An installer sets a time delay or a voltage tolerance by turning this part with a screwdriver, and it passes the turn to a trimmer on a circuit board and shows the setting against an engraved scale. Measured forward from the trimmer's face, whose rotor has a slot 3 × 1.2 mm and 3.5 deep, the panel's back is at 3.5 and its front at 6.0, with an 8.4 mm hole on the same axis; behind the panel a curved rib, between radii 4.5 and 6 and from 1.0 to 3.5 forward, fills the lowest 100° of the circle and is there to end the turn at 120° either way from the top. The panel is fitted over the part, which must then be captive without fasteners; friction is 0.01 N m, and 15,000 are needed a year.

Everything can be moulded into one small PC-ABS piece. Its body is 8 mm across at the foot and tapers slightly, so it turns freely in the 8.4 hole, and it ends 0.2 below the panel's front.

A collar of 8.8 mm cannot pass the hole, so the panel keeps the dial in, with 0.2 of end play. On the collar a lug 20° wide reaches out to radius 5.8 and meets the rib's ends. The rib leaves 130° each way, less half the lug: 120°.

Underneath, a blade of 2.85 × 1.05 enters the rotor's slot by 2.5 mm. At 0.01 N m its shear stress is about 12 N/mm², which the plastic stands. The screwdriver slot is 0.9 wide and 1.5 deep, and runs further toward the lug, so it also serves as the pointer. A ring-shaped hollow from behind, 3 mm deep, avoids a thick core that would sink.

The part in OpenSCAD (millimetres):

```openscad
// Dial. Z = 0 sits on the trimmer; the slot and the stop lug point along +Y.

$fn = 96;
eps = 0.01;

DRAFT = 1;
NOSE_D = 121;
SHELL_WALL = 2;
FILM = 0.5;
DIAL_DIA = 7.4;
DIAL_HOLE = 8.4;
CONTROL_BOARD_D = 110.5;
TRIMMER = [10, 10, 4.5];
DIAL_BLADE = [3, 1.2, 2.5];

DIAL_D = CONTROL_BOARD_D + TRIMMER[2];
DIAL_COLLAR = [0.4, NOSE_D - FILM - SHELL_WALL - DIAL_D - 0.2];

top = NOSE_D - DIAL_D - 0.2;
top_chamfer = 0.5;

function around(middle, size) = [middle - size / 2, middle + size / 2];
function both(half) = [-half, half];
function lean(depth, draft) = depth * tan(draft);

// A box between the two ends given for each axis.
module block(x, y, z) {
    translate([x[0], y[0], z[0]])
        cube([x[1] - x[0], y[1] - y[0], z[1] - z[0]]);
}

// A stretch of a ring.
module arc_band(radii, angles, z) {
    rotate([0, 0, angles[0]])
        rotate_extrude(angle = angles[1] - angles[0])
            translate([radii[0], z[0]])
                square([radii[1] - radii[0], z[1] - z[0]]);
}

// The drafted round body, chamfered at the top.
module body() {
    r = (DIAL_DIA + 0.6) / 2;
    r_top = r - lean(top, DRAFT);
    rotate_extrude()
        polygon([
            [0, 0],
            [r, 0],
            [r_top + top_chamfer * sin(DRAFT), top - top_chamfer * cos(DRAFT)],
            [r_top - top_chamfer, top],
            [0, top]
        ]);
}

module dial() {
    difference() {
        union() {
            body();
            translate([0, 0, DIAL_COLLAR[0]])
                cylinder(d = DIAL_HOLE + 0.4, h = DIAL_COLLAR[1] - DIAL_COLLAR[0]);
            arc_band([DIAL_DIA / 2, DIAL_HOLE / 2 + 1.6], around(90, 20), DIAL_COLLAR);
        }
        block(both(0.45), [-2.2, 2.8], [top - 1.5, top + eps]);
        arc_band([1.8, 2.9], [0, 360], [-eps, 3]);
    }
    block(around(0, DIAL_BLADE[1] - 0.15), around(0, DIAL_BLADE[0] - 0.15), [-DIAL_BLADE[2], eps]);
}

dial();
```
